Needed: a cross-member that carries a small touchscreen on a therapy machine and ties two side plates together.

- The side plates are 3 mm steel, with inner faces 84 mm apart. Each has one 6.6 mm hole, in line with the other; washers of 1.6 mm go outside.
- The screen's ball mount ends in an M8 stud, 16 mm long, which enters at mid-span. The ball's centre stands 31 mm from the line through the two holes, and its stem has a flat shoulder 21 mm from the ball's centre.
- The stud's angle is set at assembly, to suit the view from the wheelchair.
- The screen and its mount weigh about 1 kg; a finger pushes with 20 N, some 200 mm away.
- It is in plain sight.
- 300 per year.

A round bar lets the fitter choose the screen's angle: turn it between the side plates until the stud points the right way, then tighten. A square bar would turn as well, but its edges would then stand askew, in plain sight.

The ball stands 31 mm from the axis and its shoulder 21 mm from the ball, so the bar's surface must lie 10 mm out. That makes it 20 mm, and stock bar of that size needs only cutting to 84 mm, facing and drilling. Aluminium is strong enough: the 20 N push makes 4 N m about the bar, which the clamped end faces resist by friction.

Each end is tapped M6, 14 mm deep. The drill stops 25 mm short of the middle, well clear of the M8 thread that crosses there. That thread goes right through, so all 16 mm of stud can engage and no chips stay in a blind hole. Black paint finishes it.

The model, in CadQuery:

```python
"""Screen bar."""

import cadquery as cq

PITCH = {3: 0.5, 4: 0.7, 5: 0.8, 6: 1, 8: 1.25, 10: 1.5}
EDGE = 0.5  # lead-in chamfer
SKIN = 2
ARM_IN = 36
ARM_PLATE_T = 4
ARM_OUT = ARM_IN + ARM_PLATE_T
ARM_SKIN_OUT = ARM_OUT + SKIN
SCREEN_BAR_D = 20


def tapped(body, face, d, depth):
    """A blind thread in the middle of a face, drilled three pitches deeper."""
    drill = round(d - PITCH[d], 1)
    return body.faces(face).workplane(origin=(0, 0, 0)).cboreHole(drill, d, depth, depth + 3 * PITCH[d])


END_THREAD = 14

bar = cq.Workplane("XY").cylinder(2 * ARM_SKIN_OUT, SCREEN_BAR_D / 2).faces("|Z").edges().chamfer(EDGE)
bar = tapped(bar, ">Z", 6, END_THREAD)
bar = tapped(bar, "<Z", 6, END_THREAD)
bar = bar.cut(cq.Workplane("YZ").circle(8 / 2).extrude(SCREEN_BAR_D, both=True))

result = bar
```
